We need a housing that carries a motor's power receptacle above its frame and encloses the leads. Origin: the frame's flat, under the receptacle's axis. The flat is 57 mm wide and ends 25 mm to the rear.

The frame has four M3 threads on a 31.75 mm square. Two things must end up inside: a lead opening with its rubber bush, 22.6 x 11.6 mm, centred 12 mm to the rear, and an M4 earth screw 22 mm to the front and 7 mm aside.

The receptacle has a 41.3 mm square flange, holes on the same 31.75 mm square, and a 31.75 mm barrel. Barrel and solder cups reach 15 mm down. Four leads, 2.5 mm thick, need bends of 8 mm radius.

Coolant must stay out at both joints, and receptacle, box and frame must be earthed to each other through metal. Quantity: 6,000 a year.

Receptacle and frame share one screw pattern, so four long M3 screws can hold both joints. They run down through 8.4 mm posts, outside the sealed room, and no water can follow them in.

The box is die-cast in A380, with the screw holes cored from both ends. Only the foot and the top are milled.

It is 29 mm high, which leaves 14 mm under the solder cups for the leads to bend. The foot is 49.4 x 56.5 mm and reaches 32 mm forwards, over the earth screw. The walls then slope in to a top of 42.4 x 43.5 mm, just larger than the receptacle's flange.

Both gaskets lie in recesses 0.8 mm deep. A 1 mm gasket is squeezed by a fifth, and then metal meets metal: a 1.2 mm rim on the frame, and the top face under the receptacle. These bare contacts carry the earth and stop the gaskets from being crushed.

CAD program (FreeCAD, mm):

```python
"""Connector box."""

import math
import FreeCAD as App
import Part
from FreeCAD import Vector

DIE_STOCK = 0.6
FRAME_W = 178
DIE_DRAFT = 1.5
GASKET_GAP = 0.8
M3_HOLE = 3.4
BOX_TOP_Y = 118
BOX_H = BOX_TOP_Y - FRAME_W / 2
BOX_ROWS = ((0, 24.7, -32, 24.5, 3.5), (10, 24.4, -31.7, 24.2, 3.5), (BOX_H, 21.2, -22, 21.5, 4.5))  # height, half width, front, rear, corner
BOX_WALL = 4.2
BOX_ROOF = 5
BOX_CORNER = 3
BOX_RIM, BOX_SEAT_CORNER = 1.2, 6.5  # the rim stands bare on the frame, which earths the box and limits its gasket's squeeze
BOX_POST_D, BOX_WEB_Z = 8.4, 17  # the screws pass down through posts, outside the sealed room
POWER_SEAT_D = 39
POWER = (41.3, 31.75, 34.9, 31.75, 32.5)  # MS3102A22-22P


def lean(height, angle):
    """How far a drafted wall moves over its height."""
    return height * math.tan(math.radians(angle))


def square(pitch):
    return [(i * pitch / 2, k * pitch / 2) for i, k in ((1, 1), (-1, 1), (-1, -1), (1, -1))]


def outline(left, right, front, rear, radius, z):
    """A rectangular wire with rounded corners at a height."""
    centres = [
        (right - radius, rear - radius),
        (left + radius, rear - radius),
        (left + radius, front + radius),
        (right - radius, front + radius),
    ]
    arcs = [
        Part.makeCircle(radius, Vector(x, y, z), Vector(0, 0, 1), 90 * i, 90 * i + 90)
        for i, (x, y) in enumerate(centres)
    ]
    edges = []
    for arc, following in zip(arcs, arcs[1:] + arcs[:1]):
        start = arc.valueAt(arc.LastParameter)
        end = following.valueAt(following.FirstParameter)
        edges += [arc, Part.makeLine(start, end)]
    return Part.Wire(edges)


def box_section(z, wall=0.0, radius=BOX_CORNER):
    """The connector box's outline at a height, or one that lies a wall inside it."""
    low, high = BOX_ROWS[:2] if z <= BOX_ROWS[1][0] else BOX_ROWS[1:]
    half, front, rear, corner = (a + (b - a) * (z - low[0]) / (high[0] - low[0]) for a, b in zip(low[1:], high[1:]))
    x, r = half - wall, radius if wall else corner
    return outline(-x, x, front + wall, rear - wall, r, z)


def box_posts(z, height, web=0.0):
    """The four posts: the rear ones fill their corners, the front ones stand out from the side walls, or reach forward by a web."""
    r, size = BOX_POST_D / 2, 20
    inner = POWER[1] / 2 - r
    grow = lean(height, 1.2)
    posts = []
    for left in (-inner - size, inner):
        for front, rear in ((inner, inner + size), (-inner - 2 * r - web, -inner)):
            foot = outline(left, left + size, front, rear, r - 0.2, z)
            head = outline(left - grow, left + size + grow, front - grow, rear + grow, r - 0.2 + grow, z + height)
            posts.append(Part.makeLoft([foot, head], True, True))
    return posts


def box_core_pins(upper):
    """The screws' holes are cored from both ends."""
    reach = BOX_H / 2 + DIE_STOCK
    narrow, wide = M3_HOLE / 2, M3_HOLE / 2 + lean(reach, DIE_DRAFT)
    if upper:
        return [Part.makeCone(narrow, wide, reach, Vector(x, y, BOX_H / 2)) for x, y in square(POWER[1])]
    return [Part.makeCone(wide, narrow, reach, Vector(x, y, -DIE_STOCK)) for x, y in square(POWER[1])]


def box_casting():
    s, knee = DIE_STOCK, BOX_ROWS[1][0]
    casting = Part.makeLoft([box_section(z) for z in (-s, knee, BOX_H + s)], True, True)

    ceiling = BOX_H - BOX_ROOF
    room = Part.makeLoft(
        [box_section(-s, BOX_WALL - 0.2), box_section(knee, BOX_WALL), box_section(ceiling, BOX_WALL)], True, True
    )
    room = room.makeFillet(0.8, [e for e in room.Edges if abs(e.CenterOfMass.z - ceiling) < 1e-4])
    for post in box_posts(-s, BOX_H) + box_posts(BOX_WEB_Z, BOX_H - BOX_WEB_Z, web=10):
        room = room.cut(post)
    casting = casting.cut(room)

    for upper in (False, True):
        for pin in box_core_pins(upper):
            casting = casting.cut(pin)
    return casting.cut(Part.makeCone(POWER[4] / 2 + 0.3, POWER[4] / 2 - 0.1, BOX_ROOF + s, Vector(0, 0, ceiling)))


box = box_casting().common(Part.makeBox(100, 100, BOX_H, Vector(-50, -50, 0)))
box = box.cut(Part.Face(box_section(0, BOX_RIM, BOX_SEAT_CORNER)).extrude(Vector(0, 0, GASKET_GAP)))
box = box.cut(Part.makeCylinder(POWER_SEAT_D / 2, GASKET_GAP, Vector(0, 0, BOX_H - GASKET_GAP)))

result = box.removeSplitter()
Part.show(result)
```
